Above each eye of a toy robot sits a brow that gives the face its expression. It stands on a flat deck. From its own centre, x runs across and y to the rear:
- Pegs at (±20, −20) and (±20, 30) stand 4.5 mm out of the deck. Building-system holes fit them: 7.7 at the waist, mouth 8.4 x 0.6.
- The deck ends 25 ahead of the centre and 25 to its outer side. A second brow stands 80 away on the inner side.
- It may overhang the front by 10 and rise 30.
- A row of three spare system holes on the 10 mm grid should face up, for add-ons.
- One shape for both eyes; 60,000 a year. It rides high on a balancing robot, so keep it light.

To serve both eyes it is symmetrical from side to side. It is 50 wide, flush with the deck's outer edge, and its front corners hang 6 past the deck's front edge, so that it reads as a brow.

Lightness asks for a hollow hood: yellow ABS, injection moulded, with a skin 1.5 thick. A low skirt spreads over the pegs and a crest about 20 high runs along the middle, open at the back.

Six holes stand along the two sides. Four take the pegs, and the middle pair is spare. Three more lie in a pad on the crest, starting 10 above the deck. The pad joins them into one boss, since at 10 pitch separate tubes would almost touch. These three face up: the 8.4 x 0.6 mouth is in the pad's top face, the 7.7 waist 2.8 below that face, and the bore opens out with draft from there down. With mouth and waist at the pad's foot, the bore would be 7.86 at the top with no mouth, so a peg's collar would hold an add-on about half a millimetre off and its tip would hardly grip.

The crest's flanks have a window right through and four shallow gills. Neither can be drawn upward, so the mould has a slide on each side.

The model, in CadQuery:

```python
"""Brow."""

import math
import cadquery as cq

DRAFT = 0.5  # degrees, on the walls along a mould's pull; low walls go without
LEAN, BORE_LEAN = math.tan(math.radians(DRAFT)), math.tan(math.radians(0.6))  # a peg hole has a little more
BOTH = (1, -1)
PITCH = 10
PLAY = 0.1  # a hole's mouth narrows by this much in diameter down to its floor
HOLE, HOLE_TOP, MOUTH, MOUTH_DEEP = 7.7, 7.82, 8.4, 0.6  # a bore at its waist and at its ends, and the recess at each mouth for the collar of a peg or pin
BOSS_D, WAIST = 9.8, 2.8  # a panel's boss, and where the mould's pins meet in it
SKIN = 1.5
BROW_OUTLINE = [(5.5, -26.5), (11, -31), (25, -22.5), (25, 31), (20, 36.5), (15, 32), (15, 24)]
BROW_SLOPE = ((11, 0, 11.4), (11, 5, 11.4), (25, 0, 3.4))
BROW_SKIRT = [BROW_SLOPE, ((0, 0, 10.6), (5, 0, 10.6), (0, 5, 10.6)), ((0, 21, 10), (5, 21, 10), (0, 26, 5))]
BROW_EAR = [BROW_SLOPE, ((0, 0, 6.8), (5, 0, 6.8), (0, 5, 6.8))]
BROW_CREST = [((0, -27, 16.5), (5, -27, 16.5), (0, 2, 19.9)), ((0, 2, 19.9), (5, 2, 19.9), (0, 12, 19)),
              ((7, 0, 19), (7, 5, 19), (11.3, 0, 10.5)), ((5.5, -26.5, 16.6), (11, -31, 12.4), (7, -5, 19.8))]
BROW_BACK = [(11, 20), (24.5, 9.6), (30, 9.6), (30, 20)]  # along, height: the crest is open behind
BROW_HOLES = [(20, -20), (20, 0), (20, 30)]
BROW_PAD_Y, BROW_PAD_LOW, BROW_HIGH = -10, 10, 20.2
BROW_WINDOW = [(-9, 10.8), (12.5, 10.8), (8, 15.8), (-6.5, 15.2)]  # along, height
BROW_LIP, BROW_CREASE = (1.2, 1.2), [(25.5, 12.5), (25.5, 13.1), (17, 21.6), (17, 21)]  # lip along the skirt: thickness, height of its edge
BROW_GILLS, BROW_GILL_PITCH, BROW_GILL_Y, BROW_GILL_Z, BROW_GILL = 4, 3.2, -18, 14, (4.4, 1.3, 0.4)


def mirrored(half):
    return [*half, *[(-x, y) for x, y in half[::-1]]]


def hole_outline(waist):
    """Outline (radius, depth) of a peg hole from its mouth to its waist."""
    top = max(HOLE_TOP / 2, HOLE / 2 + BORE_LEAN * (waist - MOUTH_DEEP))
    return [(0, 0), (MOUTH / 2, 0), ((MOUTH - PLAY) / 2, MOUTH_DEEP), (top, MOUTH_DEEP), (HOLE / 2, waist)]


def open_socket(high):
    """A peg hole that opens out again, with draft, above its waist."""
    points = [*hole_outline(WAIST), (HOLE / 2 + BORE_LEAN * (high - WAIST), high), (0, high)]
    return cq.Workplane("XZ").polyline(points).close().revolve(360, (0, 0, 0), (0, 1, 0))


def row(count, step=PITCH):
    return [(i - (count - 1) / 2) * step for i in range(count)]


def flip(facets):
    """The facets with their mirror images."""
    return [tuple((s * x, y, z) for x, y, z in facet) for facet in facets for s in BOTH]


def roof(facets, wall):
    """The solid under all these facets, each let down by wall."""
    solid = cq.Workplane("XY", origin=(-70, -70, -20)).box(140, 200, 50, centered=False)
    done = []
    for facet in facets:
        a, b, c = [cq.Vector(*p) for p in facet]
        normal = (b - a).cross(c - a).normalized()
        normal = normal * math.copysign(1, normal.z)
        if not any((normal - n).Length < 1e-6 for n in done):
            above = cq.Workplane(cq.Plane(origin=a - normal * wall, normal=normal)).rect(600, 600).extrude(300)
            solid = solid.cut(above)
            done.append(normal)
    return solid


def roofs(groups, wall=0):
    first, *others = [roof(facets, wall) for facets in groups]
    for other in others:
        first = first.union(other)
    return first


BROW_ROOFS = [flip(BROW_SKIRT), flip(BROW_EAR), flip(BROW_CREST)]
BROW_PLACES = [(s * x, y) for x, y in BROW_HOLES for s in BOTH]
BROW_PAD = [(0, BROW_PAD_Y + y) for y in row(3)]


def oval(at, holes, angle, z0, z1, grow):
    """One drafted boss round a row of holes."""
    span = (holes - 1) * PITCH
    d0 = BOSS_D + (grow < 0) * 0.2
    d1 = d0 + 2 * grow * LEAN * (z1 - z0)
    return (
        cq.Workplane("XY", origin=(*at, z0))
        .slot2D(span + d0, d0, angle)
        .workplane(offset=z1 - z0)
        .slot2D(span + d1, d1, angle)
        .loft(ruled=True)
    )


length, wide, deep = BROW_GILL
gills = (
    cq.Workplane("YZ")
    .pushPoints([(BROW_GILL_Y + y, BROW_GILL_Z + y / 8) for y in row(BROW_GILLS, BROW_GILL_PITCH)])
    .slot2D(length, wide, 85)
    .extrude(15, both=True)
)
for s in BOTH:
    gills = gills.union(cq.Workplane("XY").polyline([(s * x, y) for x, y in BROW_CREASE]).close().extrude(15))
gills = gills.cut(roofs(BROW_ROOFS, deep))

pad = oval((0, BROW_PAD_Y), 3, 90, BROW_PAD_LOW + 4, BROW_HIGH, -1).cut(roofs(BROW_ROOFS, SKIN * 2 / 3))

hollow = roofs(BROW_ROOFS, SKIN)
edge = max(x for x, _ in BROW_OUTLINE)
for s in BOTH:
    lip = cq.Workplane("XY", origin=(s * (edge + (1 - BROW_LIP[0]) / 2), 0, BROW_LIP[1])).box(
        1 + BROW_LIP[0], 80, BROW_HIGH - BROW_LIP[1], centered=(True, True, False)
    )
    hollow = hollow.cut(lip)

# The bosses, ending inside the skin
bosses = oval((0, BROW_PAD_Y), 3, 90, BROW_PAD_LOW, 25, 1)
boss_r = (BOSS_D - 0.2) / 2
for x, y in BROW_PLACES:
    bosses = bosses.union(
        cq.Workplane(obj=cq.Solid.makeCone(boss_r, boss_r + 1.5 * LEAN * 15, 15, cq.Vector(x, y, 0)))
    )
bosses = bosses.intersect(roofs(BROW_ROOFS, SKIN / 3))

brow = (
    roofs(BROW_ROOFS)
    .intersect(cq.Workplane("XY").polyline(mirrored(BROW_OUTLINE)).close().extrude(25, taper=DRAFT))
    .cut(hollow)
    .cut(cq.Workplane("YZ").polyline(BROW_WINDOW).close().extrude(20, both=True))
    .cut(cq.Workplane("YZ").polyline(BROW_BACK).close().extrude(20, both=True))
    .cut(gills)
    .union(pad)
    .union(bosses)
)

socket = open_socket(15)
for x, y in BROW_PLACES:
    brow = brow.cut(socket.translate((x, y, 0)))
socket_down = socket.rotate((0, 0, 0), (1, 0, 0), 180)
for x, y in BROW_PAD:
    brow = brow.cut(socket_down.translate((x, y, BROW_HIGH)))  # the pad's holes face up

result = brow
```
